In a powered exoskeleton elbow, a cylinder drives a rack past a gear on the forearm. This piece extends the upper arm past the elbow and supports the rack's fittings. Two a year.

Datum: the elbow axis; distances are up or down the arm, and backward.

- Upper arm: a flat bar 25 mm wide, ending 30 mm up, with 4.3 mm holes 36 and 48 mm up, 6 mm either side of centre. It lies on this piece's outer face.
- Elbow bolt: M8, at the datum.
- Rack slide: two M4 screws, 4 and 26 mm up, 40.5 mm back.
- End-stop pin: 8 mm, pressed in, 39 mm down, 39.5 mm back. It takes 491 N along the arm, 10.3 mm outside the outer face.
- Gear guard: seats on a 28 mm wide rear edge, 53 mm back, with M3 screws 9 mm up and down.
- Gear and rack mesh 30 mm back; fingers must not reach it from the wearer's side.

One flat plate can hold all these fittings in line, so I laser cut it from S235, then drill, ream and tap it in a jig.

The end-stop pin sets the thickness. At 6 mm, 491 N acts 13.3 mm from the plate's middle and gives 6.5 N m. The strip there is 18 mm wide, less the 8 mm hole, and sees 109 MPa. A 4 mm plate would reach about 226 MPa, close to yield. Six millimetres also leave room for the guard's M3 threads in the rear edge.

A narrow part, as wide as the arm, takes the four M4 threads and the elbow bolt. Behind it a web widens toward the rack and closes the mesh on the wearer's side. It joins a strip that runs along the rack and carries slide and pin, with a 28 mm tab for the guard.

The pin hole is reamed 0.02 mm under size for the press fit. The plate is blackened, which adds almost no thickness to its fits.

CAD program (build123d, mm):

```python
"""Elbow plate."""

from build123d import *

PRESS = 0.02
UPPER_ARM = 325
ARM_WIDTH = 25
ELBOW_SCREWS = [(u, v) for u in (277, 289) for v in (-6, 6)]
MODULE = 1.5
TEETH = 40
PITCH_RADIUS = MODULE * TEETH / 2
ELBOW_PLATE = 6
CYLINDER_X = PITCH_RADIUS + 9.5
END_PIN = 8
END_PIN_BELOW = 39
SLIDE_AT = 310
SLIDE_SCREWS = [(-11, 1), (11, 1)]
GUARD_NIP = 21
GUARD_SEAT = 53
GUARD_TAB = 28
GUARD_SCREWS = (-9, 9)
Y = Vector(0, 1, 0)


def drilled(holes):
    """Cutters for holes given as (mouth, direction, diameter, depth)."""
    return [Solid.make_cylinder(d / 2, depth, Plane(origin=at, z_dir=along)) for at, along, d, depth in holes]


def plate(outline, thickness, cut=(), drilled=(), reamed=(), tapped=()):
    """A flat piece from its outline, with holes given as (x, y, diameter)."""
    with BuildPart() as part:
        with BuildSketch():
            add(outline)
            for x, y, d in (*cut, *drilled, *reamed, *tapped):
                with Locations((x, y)):
                    Circle(d / 2, mode=Mode.SUBTRACT)
        extrude(amount=thickness)
    return part.part


def rounded(corners, radius):
    with BuildSketch() as outline:
        Polygon(*corners, align=None)
        fillet(outline.vertices(), radius)
    return outline.sketch


SLIDE_SCREW_HOLES = [(SLIDE_AT - UPPER_ARM + u, CYLINDER_X + v, 4.5) for u, v in SLIDE_SCREWS]
ELBOW_PLATE_HOLES = {"drilled": [(0, 0, 8.1), *SLIDE_SCREW_HOLES], "reamed": [(END_PIN_BELOW, CYLINDER_X, END_PIN - PRESS)],
                     "tapped": [(u - UPPER_ARM, v, 4) for u, v in ELBOW_SCREWS]}


def elbow_plate_outline():
    """A web, which shuts the mesh toward the wearer, joins the arm's end to a strip behind the rack; that carries slide, end pin and guard."""
    half, top = ARM_WIDTH / 2, ELBOW_SCREWS[0][0] - UPPER_ARM - 7
    near, far, high, low = CYLINDER_X - 7, CYLINDER_X + 9, SLIDE_SCREW_HOLES[0][0] - 8, END_PIN_BELOW + 10
    with BuildSketch() as outline:
        add(rounded([(top, -half), (14, -half), (14, half), (GUARD_NIP, near - 2), (low, near - 2), (low, far), (high, far), (high, near),
                     (-GUARD_NIP, near), (-half, half), (top, half)], 4))
        with Locations((0, GUARD_SEAT)):
            RectangleRounded(GUARD_TAB, GUARD_SEAT - CYLINDER_X, 1, align=(Align.CENTER, Align.MAX))
    return outline.sketch


GUARD_THREADS = [(Vector(u, GUARD_SEAT, ELBOW_PLATE / 2), -Y, 3, 5) for u in GUARD_SCREWS]

with BuildPart() as part:
    add(plate(elbow_plate_outline(), ELBOW_PLATE, **ELBOW_PLATE_HOLES))
    add(drilled(GUARD_THREADS), mode=Mode.SUBTRACT)

result = part.part
```
